A robot's turret turns on an aluminium base, and a rubber lip seal in the turret keeps oil mist and dust out of the joint. The seal needs a track on the base.

- Datum: the base's machined shoulder. From it rises a round spigot, 136.08 mm across and 8 mm high.
- The seal is for a 140 mm shaft. Its lip runs 2.2 mm above the shoulder.
- The turret, with its seal, is lowered over the track from above at assembly.
- A steel block overhangs the spigot's edge from 8 mm up, out to 69.5 mm from the axis; stay below it. It is bolted on before the turret comes down.
- The turret swings ±170° at up to 350°/s, three shifts a day.
- Room temperature 5 to 40 °C, with oil mist and splashes.
- The track must stay put without screws.
- 4,000 a year.

The lip rubs at 6.1 rad/s × 0.07 m = 0.43 m/s, back and forth over the same band, with grit about. Bare aluminium wears there, so the track is a separate ring of stainless 420, turned, hardened and ground to 140 mm. It resists both scoring and rust.

The bore is 136 mm, which leaves 0.08 mm of interference on the spigot. Even on a rigid spigot the ring sees only 0.08/136 × 200,000 = 118 MPa. Aluminium grows more than steel, so the grip tightens when the joint is warm.

The ring is 2 mm thick and 7.5 mm high, 0.5 below the overhanging block. Over the top 3 mm its outside narrows by 1.5 mm in radius, to 137 mm across, to spread the lip as the turret comes down. Unstretched, the lip of such a seal is some 1 to 2 mm under its shaft, so 138 to 139 mm; with a taper of only 0.8 mm, which starts at 138.4 mm, it can catch on the ring's top edge and fold. The block meets the lip even earlier, at 139 mm across, and can fold it too, so the block's designer is asked to taper its upper outer edge down to 137 mm as well, by 1 mm in radius over the top 2 mm. Even then a 138 mm lip clears both edges by only (138 − 137)/2 = 0.5 mm all round, and the turret's own pilot centres it only over the last 4 mm, after the lip has met them. So the turret comes down over two long M4 studs, set in the reducer's output for the purpose: in the turret's 4.5 mm screw holes they keep it within 0.25 mm of centre. The lip then runs on the straight part, which still reaches 4.5 mm up. A small chamfer at the bore's lower end eases pressing.

The model of the ring, in build123d:

```python
"""J1 wear ring."""

from typing import NamedTuple
from build123d import *

BREAK = 0.3
SEALS = {"J1": (140, 160, 7), "J2": (104, 116, 4), "J3": (54, 65, 4), "J4": (64, 82, 5), "J5": (40, 48, 4), "J3 input": (8, 15, 3), "Wrist input": (6, 10, 2)}
WEAR_RING_BORE = 136
WEAR_RING_H = 7.5


def polygon(points):
    return Face(Wire.make_polygon(points))


def broken(profile, size=BREAK):
    """An anticlockwise (radius, z) profile with a chamfer on each square outside corner."""
    points = []
    for a, b, c in zip(profile[-1:] + profile[:-1], profile, profile[1:] + profile[:1]):
        come, go = Vector(b) - Vector(a), Vector(c) - Vector(b)
        if b[0] > 0 and come.normalized().cross(go.normalized()).Z > 0.99 and min(come.length, go.length) > 2.4 * size:
            points += [tuple(Vector(b) - come.normalized() * size)[:2], tuple(Vector(b) + go.normalized() * size)[:2]]
        else:
            points.append(b)
    return points


def turned(profile, at=Location(), mode=Mode.ADD):
    """Revolves a (radius, z) profile."""
    return revolve(at * (Plane.XZ * polygon(profile)), Axis.Z.located(at), mode=mode)


def machine(cuts):
    """Takes the machined features off the part that is being built."""
    for cut in cuts:
        add(cut.solids(), clean=False, mode=Mode.SUBTRACT)


class Turned(NamedTuple):
    profile: list
    cuts: list = []
    grooves: list = []  # radius of the floor, from z, to z


WEAR_RING = Turned([(WEAR_RING_BORE / 2, 0), (SEALS["J1"][0] / 2, 0), (SEALS["J1"][0] / 2, WEAR_RING_H - 3), (SEALS["J1"][0] / 2 - 1.5, WEAR_RING_H), (WEAR_RING_BORE / 2, WEAR_RING_H)])
piece = WEAR_RING

with BuildPart() as part:
    turned(broken(piece.profile))
    for r, z0, z1 in piece.grooves:
        turned([(r, z0), (r + 2, z0), (r + 2, z1), (r, z1)], mode=Mode.SUBTRACT)
    machine(piece.cuts)

result = part.part
```
